A toy robot's foot hangs from its body by this leg, which turns ±30° about a vertical hip axis (x = y = 0, z from the table, y backward) under a floor whose underside is at z = 46.5 and, over the leg's ends, a shell rim that comes down to z = 45. Above, it enters an 8 mm socket with flats 6.4 mm apart, reaching z = 50.5 inside a 10.4 mm sleeve and held by a 2 mm screw; below, it carries 9 mm pivots with key plates 11.7 mm wide on a fore-and-aft axis at z = 13, before and behind a foot box that spans y = -13.3 to 19.7, reaches 25 mm from the axis and rolls from -30° to 90° over a longer sole plate whose top is 7.9 mm under the axis. It routes three 0.8 mm wires from the rear pivot to 9.7 mm behind the hip, takes 1.2 mm cover panels whose clips catch 7.4 mm in from its end faces, and must stand a 50 N pull and 0.12 N·m; 100,000 are needed a year.

The foot needs support at both ends while it rolls through 120°, so the leg is a fork with two straps and a bridge. ABS is strong enough: with 25 N on the rear pivot, just inside the box at y = 17.4, the bridge sees 25 × 14.2 / 25 = 14 MPa at the hub's edge.

The straps are 14.8 mm wide with round ends. Their 7.4 mm radius passes the sole plate with 0.5 mm to spare, both flat and folded. Each is 5.6 mm thick, with a channel 3.9 mm deep for key plate, wires and panel, and a 1.7 mm web behind it.

The bridge's underside at z = 41.3 stays more than 3 mm clear of the swinging box. On top stand the hub with its two flats and a 14.4 mm thrust ring that ends 0.1 mm under the floor. Ribs brace the ring and catch the panel clips.

The mould opens fore and aft for the straps. Two side cores form the space between them and the hub.

CAD program (CadQuery, mm):

```python
"""Leg fork."""

import math
import cadquery as cq

DRAFT = 0.6  # degrees, on ribs, bosses and hidden faces
PLAY = 0.1  # a side, between mouldings that locate each other
FIT = 0.15  # a side at a panel's toe, and on the diameter of a pivot hole
RIB = 1.2
LEAD_IN = 0.3
PILOT_D = 1.6
CLEAR_D = 2.2
ANKLE_Z = 13
FLOOR_Z = 46.5
SLIM_BOSS_D = 4
FORK_FRONT, FORK_BACK, FORK_TOP, BRIDGE_Z, FORK_ROOT = -19.2, 25.6, 44.5, 41.3, 5
FORK_MID = (FORK_FRONT + FORK_BACK) / 2
STRAP_W, STRAP_T, STRAP_EDGE, WEB = 14.8, 5.6, 0.4, 1.7
CHANNEL, TROUGH_W, TROUGH_Z, LANE_W = STRAP_T - WEB, 11.4, 42.7, 3  # wire ways
PANEL_W, PANEL_TOP, PANEL_T, TAB_W = 11.7, 42.9, 1.2, 4.6
PANEL_R = 6.1
PANEL_SEATS = [(s * PANEL_W / 2, y) for s in (-1, 1) for y in (9, 28.5)]  # from the ankle axis
TOE_W = 4
TOE_T = 1.1
CLIP_CATCH = 7.4
CLIP_NOSE = 1.7
BRIDGE_RIB_X = 3.1
PIVOT_D = 9
HIP_HUB_D = 8
HUB_FLATS = 6.4
HUB_TOP = 50.5
SLEEVE_D = 10.4
THRUST_D = 14.4
THRUST_Z = FLOOR_Z - PLAY
LEAD_R = 9.7


def facing(side, y, x=0, z=0):
    """An upright plane that looks forward (-1) or backward (1)."""
    return cq.Plane((x, y, z), (-side, 0, 0), (0, side, 0))


def slope(length, angle=DRAFT):
    return length * math.tan(math.radians(angle))


def level(z):
    return cq.Workplane("XY", origin=(0, 0, z))


def patch(work, x0, x1, y0, y1):
    return work.moveTo((x0 + x1) / 2, (y0 + y1) / 2).rect(abs(x1 - x0), abs(y1 - y0))


def pilot(depth, top):
    """The cored hole for a thread-forming screw, from z = top down, with its lead-in."""
    mouth = PILOT_D / 2 + 0.03
    return (
        cq.Workplane("XZ", origin=(0, 0, top))
        .polyline([(0, 0), (0, -depth), (mouth - slope(depth), -depth), (mouth, -LEAD_IN), (CLEAR_D / 2, 0)])
        .close()
        .revolve(360, (0, 0), (0, 1))
    )


def panel_channel(face, grow=PLAY, tab_top=FORK_TOP + 1):
    """The channel under a strap panel, about the ankle axis: a strip with a round end and a tab."""
    return (
        cq.Workplane(face)
        .circle(PANEL_R + grow)
        .extrude(CHANNEL, taper=DRAFT)
        .moveTo(0, 0)
        .rect(PANEL_W + 2 * grow, PANEL_TOP - ANKLE_Z + grow, centered=(True, False))
        .extrude(CHANNEL, taper=DRAFT)
        .moveTo(0, 0)
        .rect(TAB_W + 2 * grow, tab_top - ANKLE_Z, centered=(True, False))
        .extrude(CHANNEL, taper=DRAFT)
    )


def fork_window():
    """The room between the straps, seen from the side."""
    lean = slope(BRIDGE_Z)
    front, back = FORK_FRONT + STRAP_T, FORK_BACK - STRAP_T
    return (
        cq.Workplane("YZ")
        .polyline([(front - lean, 0), (back + lean, 0), (back, BRIDGE_Z), (front, BRIDGE_Z)])
        .close()
        .extrude(STRAP_W, both=True)
        .edges("|X and >Z")
        .fillet(FORK_ROOT)
    )


def fork_trough():
    """Pockets at both ends of the solid bridge, for the panels' clips, and the lane of the ankle lead; their floor follows the roots of the straps"""
    front, back = FORK_FRONT + CHANNEL, FORK_BACK - CHANNEL
    depth = FORK_ROOT + 1
    trough = patch(level(FORK_TOP), -LANE_W / 2, LANE_W / 2, LEAD_R - 1, FORK_BACK).extrude(-depth, taper=DRAFT)
    for end, inward in ((FORK_FRONT, 1), (FORK_BACK, -1)):
        for half, reach in (
            (TROUGH_W / 2, CLIP_CATCH - PLAY),
            (BRIDGE_RIB_X + PLAY, CLIP_CATCH + CLIP_NOSE + LEAD_IN),
        ):
            pocket = patch(level(FORK_TOP), -half, half, end, end + inward * reach)
            trough = trough.union(pocket.extrude(-depth, taper=DRAFT))
    room = patch(cq.Workplane("YZ"), front, back, 0, FORK_TOP).extrude(STRAP_W, both=True)
    floor = (
        patch(cq.Workplane("YZ"), front, back, -10, TROUGH_Z)
        .extrude(STRAP_W, both=True)
        .edges("|X and >Z")
        .fillet(FORK_ROOT + WEB)
    )
    return trough.intersect(room).cut(floor)


def bridge_ribs():
    """They brace the thrust ring; nibs at their ends catch the panels' clips"""
    front, back, foot = FORK_FRONT + STRAP_T, FORK_BACK - STRAP_T, BRIDGE_Z - RIB
    nib, outer = TAB_W / 2 + PLAY / 2, BRIDGE_RIB_X + WEB - PLAY
    ribs = (
        level(foot)
        .polyline([
            (nib, front),
            (outer, front),
            (outer, back),
            (nib, back),
            (nib, FORK_BACK - CLIP_CATCH),
            (BRIDGE_RIB_X, FORK_BACK - CLIP_CATCH),
            (BRIDGE_RIB_X, FORK_FRONT + CLIP_CATCH),
            (nib, FORK_FRONT + CLIP_CATCH),
        ])
        .close()
        .extrude(THRUST_Z - foot, taper=DRAFT)
        .mirror("YZ", union=True)
    )
    side_view = (
        cq.Workplane("YZ")
        .polyline([(front, foot), (back, foot), (back, FORK_TOP), (11, FORK_TOP), (5, THRUST_Z), (-5, THRUST_Z), (-11, FORK_TOP), (front, FORK_TOP)])
        .close()
        .extrude(STRAP_W, both=True)
    )
    return ribs.intersect(side_view)


def hip_hub():
    """The peg on the bridge; its two flats take the hip horn's torque"""
    r, y = HIP_HUB_D / 2, HUB_FLATS / 2
    x = math.sqrt(r**2 - y**2)
    return (
        level(FORK_TOP)
        .moveTo(-x, -y)
        .lineTo(x, -y)
        .threePointArc((r, 0), (x, y))
        .lineTo(-x, y)
        .threePointArc((-r, 0), (-x, -y))
        .close()
        .extrude(HUB_TOP - FORK_TOP, taper=DRAFT)
        .faces(">Z")
        .edges()
        .chamfer(LEAD_IN)
    )


def toe_window(face, top=0, low=-STRAP_W):
    """The opening in a strap's round end that takes the panel's toe"""
    work = cq.Workplane(face).workplane(offset=PLAY - PANEL_T)
    return patch(work, -TOE_W / 2 - FIT, TOE_W / 2 + FIT, low, top).extrude(-TOE_T - 4 * PLAY)


def strap(side):
    """Half of the fork's blank, from the middle to one end"""
    return (
        cq.Workplane(facing(side, FORK_MID, 0, ANKLE_Z))
        .moveTo(-STRAP_W / 2, FORK_TOP)
        .lineTo(-STRAP_W / 2, 0)
        .threePointArc((0, -STRAP_W / 2), (STRAP_W / 2, 0))
        .lineTo(STRAP_W / 2, FORK_TOP)
        .close()
        .extrude(FORK_BACK - FORK_MID, taper=DRAFT)
    )


def make_fork():
    fork = strap(-1).union(strap(1))
    fork = fork.cut(level(FORK_TOP).rect(100, 100).extrude(FORK_TOP))
    fork = (
        fork.faces("<Y or >Y")
        .edges()
        .filter(lambda e: e.Center().z < FORK_TOP - 1)
        .fillet(STRAP_EDGE)
    )
    fork = fork.cut(fork_trough()).union(bridge_ribs()).cut(fork_window())

    for side, y in ((-1, FORK_FRONT), (1, FORK_BACK)):  # channel, seats and pivot hole under each panel
        face = facing(side, y, 0, ANKLE_Z)
        seats = (
            cq.Workplane(face)
            .workplane(offset=-CHANNEL)
            .pushPoints(PANEL_SEATS)
            .rect(2, 1)
            .extrude(CHANNEL - PANEL_T)
        )
        pivot = cq.Workplane(face).circle((PIVOT_D + FIT) / 2).extrude(-STRAP_T - 1)
        fork = (
            fork.cut(panel_channel(facing(-side, y, 0, ANKLE_Z)))
            .union(seats)
            .cut(toe_window(face))
            .cut(pivot)
        )

    # thrust ring
    fork = fork.union(level(FORK_TOP).circle(THRUST_D / 2).extrude(THRUST_Z - FORK_TOP))
    fork = fork.cut(level(FORK_TOP).circle(SLEEVE_D / 2 + LEAD_IN).extrude(THRUST_Z - FORK_TOP))

    fork = fork.union(hip_hub())
    fork = fork.cut(pilot(HUB_TOP - TROUGH_Z, HUB_TOP))
    # cores the hub's root
    return fork.cut(level(BRIDGE_Z).circle(SLIM_BOSS_D / 2).extrude(TROUGH_Z - BRIDGE_Z))


result = make_fork()
```
